This shell encloses the valve of a pool cleaner and carries its ballast and the lower end of a bumper strap. z runs along two drive tubes, which lean 45° toward the belly; x points to the belly, the lower side.

- Bottom joint: a plane at z = 24 tilted 5°, so that it rises toward the belly, an oval reaching 53 mm to the back, 45.3 mm to the belly and 41 mm to each side, over a 3 mm spigot. On the belly a step 37 mm wide carries the joint's face out to x = 46.
- Top joint at z = 136: the same reaches are 45, 44 and 30 mm. A collar must be located there.
- Inside, two sockets 36.6 mm across stand at x = ±23, up to z = 136.
- Ballast: 31 × 27.2 × 58 mm and 205 g, held at x = 45.5 to 76.5 with its foot at z = 65.4. It is loaded from above, and a cover cemented on at z = 141 holds it down, with a gap of 0.65 mm to the collar.
- Strap: a tang 16 × 4 mm enters from above at x = 83.3, z = 141. Its barbs, 18 mm wide, catch 22 mm lower. The strap takes 15 N.
- It must flood and drain fully.
- Sun and chlorine; 20,000 a year.

Everything here is loaded or joined along z, so the shell is drawn along z in one injection mould. It is ASA, for sunlight and solvent cementing, with a wall of 2.3 mm at back and belly and 2.8 mm at the flanks, and the shell narrows from the bottom joint to the top. A slightly narrower hood runs down the back.

The ballast gets a box on the belly, 34 mm wide with 2 mm side walls at its open mouth, z = 141. The mould's upper half draws off its sides and out of its pocket, so these walls thicken to 3.85 mm at the floor, where they cool last and may sink. A keel carries the box down to the bottom joint. Its pocket tapers 0.7° a side, so the core leaves it and the block wedges nowhere. Because the belly is the low side, a 10 × 4 mm slot in the box's outer bottom corner drains it. Above z = 136 the box has no wall toward the collar, so its air leaves through the gap between collar and cover. A notch about 8 × 5 mm at the keel's foot floods the shell.

The strap's loop stands on the box's outer face. It is 22 mm long, so the barbs spring out beneath it. At the top, two tabs 36 mm long and 3 mm high locate the collar.

CAD program (CadQuery, mm):

```python
"""Housing. The shell round the valve, with the ballast box and the strap's lower loop on its belly."""

import math
import cadquery as cq

WALL = 2.3  # of the rigid mouldings
DRAFT = 0.7
GLUE = 0.1  # bond line of a solvent-cemented joint
PLAY = 0.2  # running clearance a side
CORNER = 0.6  # inside radius of the mouldings
THROUGH = 200  # reach of a cut that passes right through
HOOD_X = -28
HOOD_STEP = 1
SEAM_AT, SEAM_TILT = 24, 5  # foot and housing are two mouldings cemented at this seam
HOUSING_TOP = 136
HOUSING = [(SEAM_AT, 53, 45.3, 41), (50, 50.5, 45, 37.5), (73, 47.5, 44.7, 34), (100, 46, 44.4, 31.5), (HOUSING_TOP, 45, 44, 30)]
KEEL_X, BOX_LOW, BOX_TOP, BOX_X, BOX_CHEEK_X, BOX_BLEND = 46, 63, 141, 81, 38.6, 5
BOX_HALF = 17
BOX_ROOT_X = 30
BOX_WALL = 2
TAB_L, TAB_H, TAB_T = 36, 3, 1.8  # locate the lower collar
FLOOD_W = 8
FLOOD_H = 5
DRAIN_W = 4
DRAIN_L = 10
STRAP_T = 4
LOW_LOOP_L = 22
TANG_W = 16
STRAP_LOW_X = 83.3
SEAM = cq.Plane(cq.Location((0, 0, SEAM_AT), (0, 1, 0), -SEAM_TILT))
HOOD = cq.Plane(cq.Location((HOOD_X, 0, HOUSING_TOP), (0, 1, 0), 90 + DRAFT))


def rise(run, angle=DRAFT):
    return run * math.tan(math.radians(angle))


def level(z):
    return cq.Plane.XY(origin=(0, 0, z))


def above(plane):
    """All that lies on the plane's upper side."""
    return cq.Workplane(plane).box(2 * THROUGH, 2 * THROUGH, 2 * THROUGH, centered=(True, True, False))


def loft(sections, ruled=False):
    return cq.Workplane(obj=cq.Solid.makeLoft(sections, ruled))


def oval(plane, back, belly, half):
    """The body's section."""
    return cq.Workplane(plane).moveTo((belly - back) / 2, 0).ellipse((back + belly) / 2, half).val()


def ovals(rows, back=0.0, belly=0.0, half=0.0, first=None):
    """The sections of those rows, set in by so much at the back, the belly and the sides."""
    planes = [first or level(rows[0][0]), *(level(row[0]) for row in rows[1:])]
    return [oval(plane, row[1] - back, row[2] - belly, row[3] - half) for plane, row in zip(planes, rows)]


def inset(by):
    return by, by, by


def under_hood(by):
    """The inset of a face that lies so far under the skin, where the back is the narrower hood."""
    return by + HOOD_STEP, by, by + HOOD_STEP / 2


def oblong(z, x0, x1, half):
    return cq.Workplane(level(z)).moveTo((x0 + x1) / 2, 0).rect(x1 - x0, 2 * half).val()


def box_half(station):
    return BOX_HALF + rise(BOX_TOP - station)


def box_x(station):
    return BOX_X - rise(BOX_TOP - station)


def keel_x(station):
    return KEEL_X + rise(station - SEAM_AT)


def pocket(station):
    """The ballast pocket's section."""
    return oblong(station, BOX_ROOT_X, box_x(station) - WALL, BOX_HALF - BOX_WALL - rise(BOX_TOP - station))


def strap_slot(mouth, far, x0, x1):
    """The way through a loop, from its mouth to its far end, where the barbs catch."""
    grow, half = rise(abs(far - mouth), 0.55), TANG_W / 2 + PLAY
    return loft([oblong(mouth, x0[0], x1, half), oblong(far, x0[1], x1 + grow, half + grow)], ruled=True)


def low_slot():
    return strap_slot(BOX_TOP, BOX_TOP - LOW_LOOP_L, (box_x(BOX_TOP), box_x(BOX_TOP - LOW_LOOP_L)), STRAP_LOW_X + STRAP_T / 2 + PLAY)


def strap_loop(low, high, x0, strap_x):
    x1, half, grow = strap_x + STRAP_T / 2 + PLAY + WALL, TANG_W / 2 + PLAY + WALL, rise(high - low)
    return loft([oblong(low, x0, x1 + grow, half + grow), oblong(high, x0, x1, half)], ruled=True)


def housing_room(by=WALL):
    keel = [oblong(SEAM_AT - 5, 20, KEEL_X - by, box_half(SEAM_AT) - by), oblong(BOX_LOW - by + WALL, 20, KEEL_X - by - 0.5, box_half(BOX_LOW) - by)]
    return loft(ovals(HOUSING, *under_hood(by), first=SEAM)).union(loft(keel, ruled=True))


def cup(sections, floor):
    """A room that is rounded into its floor, whose edges the selector floor picks."""
    return loft(sections, ruled=True).edges(floor).fillet(CORNER)


drain = (
    cq.Workplane(level(BOX_LOW + WALL))
    .moveTo(box_x(BOX_LOW) - WALL - CORNER - 0.1 - DRAIN_W / 2, 0)
    .slot2D(DRAIN_L, DRAIN_W, 90)
    .extrude(-WALL, taper=2)
)
box = (
    cq.Workplane("XZ")
    .polyline([(BOX_ROOT_X, SEAM_AT), (keel_x(SEAM_AT), SEAM_AT), (keel_x(BOX_LOW), BOX_LOW), (box_x(BOX_LOW), BOX_LOW), (BOX_X, BOX_TOP),
               (BOX_CHEEK_X + 0.2, BOX_TOP), (BOX_CHEEK_X, HOUSING_TOP), (BOX_ROOT_X, HOUSING_TOP)])
    .close()
    .extrude(2 * BOX_HALF, both=True)
    .intersect(loft([oblong(SEAM_AT, 0, THROUGH, box_half(SEAM_AT)), oblong(BOX_TOP, 0, THROUGH, BOX_HALF)], ruled=True))
    .intersect(above(SEAM))
    .union(strap_loop(BOX_TOP - LOW_LOOP_L, BOX_TOP, BOX_X - 1, STRAP_LOW_X))
    .cut(low_slot())
    .cut(cup([pocket(BOX_LOW + WALL), pocket(BOX_TOP)], "<Z"))
    .cut(drain)
)

back, belly, half = (size - d for size, d in zip(HOUSING[-1][1:], under_hood(WALL + 2 * GLUE)))
tabs = (
    cq.Workplane(level(HOUSING_TOP - TAB_H))
    .moveTo((belly - back) / 2, 0)
    .ellipse((back + belly) / 2 + 1, half + 1)
    .extrude(TAB_H)
    .union(loft([oval(level(HOUSING_TOP), back, belly, half), oval(level(HOUSING_TOP + TAB_H), back - 0.4, belly - 0.4, half - 0.4)], ruled=True))
    .cut(loft([oval(level(z), back - t, belly - t, half - t) for z, t in ((HOUSING_TOP - TAB_H, TAB_T - 0.2), (HOUSING_TOP + TAB_H, TAB_T))], ruled=True))
    .intersect(cq.Workplane(level(HOUSING_TOP)).box(TAB_L, THROUGH, THROUGH))
)

notch = (
    cq.Workplane("YZ", origin=(KEEL_X, 0, SEAM_AT + rise(KEEL_X, SEAM_TILT)))
    .polyline([(-FLOOD_W / 2 - 0.5, -1), (FLOOD_W / 2 + 0.5, -1), (FLOOD_W / 2, FLOOD_H), (-FLOOD_W / 2, FLOOD_H)])
    .close()
    .extrude(2 * WALL, both=True)
)

part = (
    loft(ovals(HOUSING, first=SEAM))
    .intersect(above(HOOD))
    .union(loft(ovals(HOUSING, *inset(HOOD_STEP), first=SEAM)))
    .union(box)
)
part = (
    part.edges()
    .filter(lambda e: e.Length() > BOX_TOP - BOX_LOW and BOX_ROOT_X < e.Center().x < KEEL_X - 2 and abs(e.Center().y) > BOX_HALF)
    .fillet(BOX_BLEND)
    .cut(housing_room())
    .union(tabs)
    .cut(notch)
)

result = part
```
